The cutting head of a laser machine rides up and down on this part. From the centre of its four guide blocks: the blocks sit 60 mm to each side and 36 mm up and down, with M4 threads on 26 mm squares, behind spacers 30 mm thick. The head, 3.5 kg, has four M6 holes at 50 mm to each side, 9 and 86 mm down. The ball nut's bracket has M5 threads at 22 mm to each side, 15 and 33 mm down. A shelf for a cable chain must sit 372 mm up, on two screws 60 mm apart; the chain and hoses pull with about 20 N. A small amplifier and an earth lead also need threads. It moves at 30 m/min, and sideways at 0.7 g. 300 a year.

The part is a flat plate with many threads, and it should be light. I mill it from 12 mm 6061. The lower part is 160 mm wide, to cover the blocks and the head. Above it a mast 86 mm wide goes up to the shelf. The whole weighs about 1.4 kg, and a window of 48 x 190 mm in the mast takes out 0.3 kg of what would otherwise be there.

Beside the window two legs of 19 x 12 mm remain. The chain's 20 N, 241 mm above the window's foot, stresses them to 20 x 241 / 912 mm³ = 5 MPa.

Twelve millimetres gives the head's M6 holes two diameters of thread. It also takes counterbores 6 mm deep for the screws of blocks and nut bracket, so their heads don't stand in the way of the cutting head. The shelf's M5 threads go into the top edge.

CAD program (FreeCAD, mm):

```python
"""Slide. Z points up and the front faces -Y. The centre of the four guide blocks is at x = 0, z = 1059; the plate's back is at y = -118."""

from math import sin, tan

import FreeCAD as App
import Part
from FreeCAD import Vector

HG15 = (15, 15, 34, 61, 28, 26, 4, 5, 5, 4.5)
Z_RAIL_X = 60
Z_BLOCKS = (1023, 1095)
SLIDE_HALF, SLIDE_Y, SLIDE_Z, MAST_HALF, MAST_TOP, SHELF = 80, (-130, -118), (960, 1130), 43, 1431, 4
NUT_Z = (1016, 1063)
TIP_Z = 862
HEAD_LUGS = (111, 188)
METRIC = {3: (0.5, 3.4, 5.5, 2.5), 4: (0.7, 4.5, 7, 3), 5: (0.8, 5.5, 8.5, 4), 6: (1, 6.6, 10, 5), 8: (1.25, 9, 13, 6), 10: (1.5, 11, 16, 8)}
WASHER_5 = 1
UP = Vector(0, 0, 1)
FRONT = Vector(0, -1, 0)


def both(half):
    return -half, half


def square(u, v, r):
    return [(u[0], v[0], r), (u[1], v[0], r), (u[1], v[1], r), (u[0], v[1], r)]


def outline(points):
    """A face through corners (x, z, radius), at the front of the plate."""
    spots, ends, edges = [Vector(x, SLIDE_Y[0], z) for x, z, r in points], [], []
    for k, spot in enumerate(spots):
        a = (spots[k - 1] - spot).normalize()
        b = (spots[(k + 1) % len(spots)] - spot).normalize()
        r, half = points[k][2], a.getAngle(b) / 2
        middle = (a + b).normalize()
        ends.append((spot + a * (r / tan(half)), spot + middle * (r / sin(half) - r), spot + b * (r / tan(half))))
    for before, here in zip(ends[-1:] + ends[:-1], ends):
        edges.append(Part.LineSegment(before[-1], here[0]).toShape())
        edges.append(Part.Arc(*here).toShape())
    return Part.Face(Part.Wire(edges))


def prism(span, points):
    """Extrudes an outline along Y."""
    return outline(points).extrude(Vector(0, span[1] - span[0], 0))


def sink(spots, way, start, depth, d):
    return [Part.makeCylinder(d / 2, depth, spot - way * start, way * -1) for spot in spots]


def clear(d, way, spots, grip, sunk):
    """Clearance holes and counterbores."""
    return sink(spots, way, 0, grip, METRIC[d][1]) + sink(spots, way, -sunk, sunk, METRIC[d][2] + 1)


def tap(d, length, way, spots, grip, through=0):
    """Tapped holes; a blind one has its tap drill three pitches deeper."""
    pitch, depth = METRIC[d][0], through or length - grip + 2
    holes = sink(spots, way, grip, depth, d)
    if not through:
        holes += sink(spots, way, grip, depth + 3 * pitch, d - pitch)
    return holes


def grid(us, vs):
    return [(u, v) for u in us for v in vs]


def block_holes(guide, us, vs):
    return [(u + a, v + b) for u, v in grid(us, vs) for a, b in grid(both(guide[5] / 2), both(guide[5] / 2))]


# The heads bear at spots and face way; grip is what they pass before the thread.
# sunk: depth of the counterbore
# through: depth of the tapped hole, where it goes right through
SLIDE_SCREWS = dict(d=4, way=FRONT, spots=[Vector(x, SLIDE_Y[0] + 6, z) for x, z in block_holes(HG15, both(Z_RAIL_X), Z_BLOCKS)], grip=36, sunk=6)
BRACKET_SCREWS = dict(d=5, way=FRONT, spots=[Vector(x, SLIDE_Y[0] + 6, z) for x, z in grid(both(22), (NUT_Z[0] + 10, NUT_Z[0] + 28))], grip=6, sunk=6)
HEAD_SCREWS = dict(d=6, length=16, way=FRONT, spots=[Vector(x, SLIDE_Y[0] - 5.5, TIP_Z + z) for x, z in grid(both(50), HEAD_LUGS)], grip=5.5, through=12)
SHELF_SCREWS = dict(d=5, length=16, way=UP, spots=[Vector(x, sum(SLIDE_Y) / 2, MAST_TOP + SHELF) for x in both(30)], grip=SHELF)
AMPLIFIER_SCREWS = dict(d=3, length=25, way=FRONT, spots=[Vector(-60, SLIDE_Y[0] - 18, z) for z in (1072, 1120)], grip=18, through=12)
SLIDE_EARTH = dict(d=5, length=8, way=FRONT, spots=[Vector(-34, SLIDE_Y[0] - WASHER_5, 1230)], grip=WASHER_5, through=12)


def make_slide():
    side = [(SLIDE_HALF, SLIDE_Z[0], 6), (SLIDE_HALF, SLIDE_Z[1], 4), (MAST_HALF, SLIDE_Z[1], 12), (MAST_HALF, MAST_TOP, 2)]
    slide = prism(SLIDE_Y, side + [(-x, z, r) for x, z, r in side[::-1]])
    slide = slide.cut(prism(SLIDE_Y, square(both(24), (1190, 1380), 12)))
    for screws in (SLIDE_SCREWS, BRACKET_SCREWS):
        slide = slide.cut(clear(**screws))
    for screws in (HEAD_SCREWS, SHELF_SCREWS, AMPLIFIER_SCREWS, SLIDE_EARTH):
        slide = slide.cut(tap(**screws))
    return slide.removeSplitter()


result = make_slide()
Part.show(result)
```
